- Closes the rear of a servo motor, and holds its rear bearing and its resolver. Datum: the motor housing's end face, positive to the rear.
- Housing: 96 mm outside, 80 mm bore, four M4 threads on an 88 mm circle. The stator's windings end 14 mm inside it.
- Bearing 6003 (35 mm outside, 10 mm wide), from -8 to 2 mm. It must float and be preloaded by a wave washer behind it: 34.5 mm across, 2.5 mm high when free, 58 N/mm. Between 60 and 90 N is wanted.
- Resolver stator: 37 mm across, 16 mm long, from 8 mm on, concentric with the bearing.
- A 7 mm bundle of motor leads must pass to the rear. There it meets the back of a power socket, under a lid that is held by the same four screws.
- Speed 10,000 rpm.
- 100 a year.

Bearing, resolver and housing must share one axis, so the shield is a turned part. Its 80 mm spigot and its bearing seat are cut in one chucking. Aluminium 6061 suits the housing and saves weight.

The bearing's seat is 1 mm deeper than the bearing. The wave washer in that space is squeezed from 2.5 to 1 mm and pushes with 1.5 × 58 = 87 N, inside the wanted range. A lip with a 28 mm hole backs it, and on the lip's other side is the resolver's seat.

Behind the resolver the bore opens to 78 mm for 24 mm of length. That is the wiring room, where the leads can bend towards the socket. They come through a 12 mm hole, 30 mm off the axis, which clears both the resolver and the spigot's edge.

The four screw holes run the full 48 mm, so one set of long M4 screws clamps lid and shield to the housing.

The model, in OpenSCAD:

```openscad
/* End shield. */

$fn = 192;
eps = 0.01;

PILOT_PLAY = 0.04;
CLEAR_M4 = 4.5;
B6003_D = 35;
B6003_W = 10;
BODY_D = 96;
STATOR_D = 80;
SHIELD_L = 48;
SHIELD_PILOT_L = 8;
SHIELD_ROOM_D = 78;
SHIELD_SCREWS = 4;
SHIELD_SCREW_R = 44;
SHIELD_SCREW_ANGLE = 45;
WIRE_HOLE_D = 12;
WIRE_HOLE_R = 30;
SHIELD_THROAT_D = 28;
WAVE_H = 1;
RESOLVER_D = 37;
RESOLVER_W = 16;
RESOLVER_Z = 8;

// Corners of the turned section: [diameter, z, chamfer], listed toward +Z
SHIELD_OUTSIDE = [
    [STATOR_D - PILOT_PLAY, -SHIELD_PILOT_L, 0.8],
    [STATOR_D - PILOT_PLAY, 0, 0],
    [BODY_D, 0, 0.5],
    [BODY_D, SHIELD_L, 0.5]
];
SHIELD_INSIDE = [
    [B6003_D, -SHIELD_PILOT_L, 0.6],
    [B6003_D, B6003_W + WAVE_H - SHIELD_PILOT_L, 0],
    [SHIELD_THROAT_D, B6003_W + WAVE_H - SHIELD_PILOT_L, 0],
    [SHIELD_THROAT_D, RESOLVER_Z, 0],
    [RESOLVER_D, RESOLVER_Z, 0],
    [RESOLVER_D, RESOLVER_Z + RESOLVER_W, 0.6],
    [SHIELD_ROOM_D, RESOLVER_Z + RESOLVER_W, 0],
    [SHIELD_ROOM_D, SHIELD_L, 0.5]
];

function point(p) = [p[0] / 2, p[1]];
function toward(a, b, l) = a + l * (b - a) / norm(b - a);

// Outline with each chamfered corner replaced by the two ends of its chamfer
function chamfered(corners) =
    let (n = len(corners))
    [for (i = [0 : n - 1])
        let (
            p = point(corners[i]),
            c = corners[i][2],
            before = point(corners[(i + n - 1) % n]),
            after = point(corners[(i + 1) % n])
        )
        each (c > 0 ? [toward(p, before, c), toward(p, after, c)] : [p])
    ];

// The section of a turned piece, from its outline and its bore, both listed toward +Z.
module half_section(outside, inside) {
    polygon(chamfered(concat(
        outside,
        [for (i = [len(inside) - 1 : -1 : 0]) inside[i]]
    )));
}

module through_hole(d) {
    translate([0, 0, -SHIELD_PILOT_L - eps])
        cylinder(d = d, h = SHIELD_PILOT_L + SHIELD_L + 2 * eps);
}

module end_shield() {
    difference() {
        rotate_extrude()
            half_section(SHIELD_OUTSIDE, SHIELD_INSIDE);

        for (k = [0 : SHIELD_SCREWS - 1])
            rotate([0, 0, SHIELD_SCREW_ANGLE + k * 360 / SHIELD_SCREWS])
                translate([SHIELD_SCREW_R, 0, 0])
                    through_hole(CLEAR_M4);

        translate([0, WIRE_HOLE_R, 0])
            through_hole(WIRE_HOLE_D);
    }
}

end_shield();
```
